Holds one infrared emitter and one receiver on a maze robot so that they look level at a wall.

- Diodes: two, 5 mm across, 8.6 long overall, with a flange 5.8 across and 1 thick at the back. They go in from behind, and their legs and wires leave there.
- The receiver must not see the emitter directly or through the part.
- Walls are 50 mm high and up to 100 mm away. The deck's top is 21 mm above the floor, and the robot may tip its nose up by 2.4 degrees about its axle, which lies 45.5 mm behind the front holders' faces.
- Deck pocket for the foot: 9.9 × 4.9, 3 deep. Glue is allowed.
- Another deck lies 50 mm above.
- A finger may push the top backward with 20 N.
- Four a year.

The pocket gives the section: a block 9.5 × 4.5 mm with 0.2 mm play a side. It stands 20 mm above the deck and 3 mm in it. The two bores sit one above the other, at 6.5 and 14.5 mm. The upper beam starts 35.5 mm above the floor. With the nose up a front holder rises 1.9 mm and its beam another 4.2 mm over 100 mm, to 41.6 mm, so it still meets the wall.

A 4.5 mm block is too thin to shield a diode that reaches 7.6 mm past its flange. Collars 7.2 mm across and 3.4 mm long lengthen the bores behind, and the flanges seat on their ends. Each lens then stops 0.3 mm inside the front face, out of the other's sight. Behind the collars the two flanges lie 2.2 mm apart, and left bare they would let stray light from the emitter cross to the receiver. So before the diodes go in, the 1 mm rim and the back of both flanges are painted black. I chose an acrylic paint pigmented with carbon black: it stops infrared, which some black dyes let through, and it doesn't conduct, which matters as the legs leave there.

I print it in black PLA, solid, so that no light leaks between the bores. They stand upright on the printer, which also lays the layers along the block's height, the way a finger bends it. Beside the lower bore 20 × 13.5 = 270 N mm gives about 19 MPa, without counting the collar.

The part in CadQuery (millimetres):

```python
"""Sensor holder."""

import cadquery as cq

HOLDER_SEAT = 3
HOLDER_W, HOLDER_T, HOLDER_H = 9.5, 4.5, 20
LENS_HEIGHTS = (6.5, 14.5)
LENS_BORE = 5.2
LED_L = 8.6
LED_FLANGE = (5.8, 1)
LENS_SUNK = 0.3  # both lenses end inside their bores, so that the receiver can't see the emitter
HOLDER_COLLAR_D, HOLDER_COLLAR_L = 7.2, LENS_SUNK + LED_L - LED_FLANGE[1] - HOLDER_T  # the diodes' flanges seat here, their rims and backs painted black

lenses = [(0, z) for z in LENS_HEIGHTS]

holder = (
    cq.Workplane("XY", origin=(0, 0, -HOLDER_SEAT))
    .box(HOLDER_W, HOLDER_T, HOLDER_H + HOLDER_SEAT, centered=(True, False, False))
    .faces("<Y")
    .edges()
    .chamfer(0.3)
)
collars = (
    cq.Workplane("XZ", origin=(0, HOLDER_T, 0))
    .pushPoints(lenses)
    .circle(HOLDER_COLLAR_D / 2)
    .extrude(-HOLDER_COLLAR_L)
)
holder = (
    holder.union(collars)
    .copyWorkplane(cq.Workplane("XZ"))
    .pushPoints(lenses)  # for T-1 3/4 diodes
    .cskHole(LENS_BORE, LENS_BORE + 2 * LENS_SUNK, 90)
)

result = holder
```
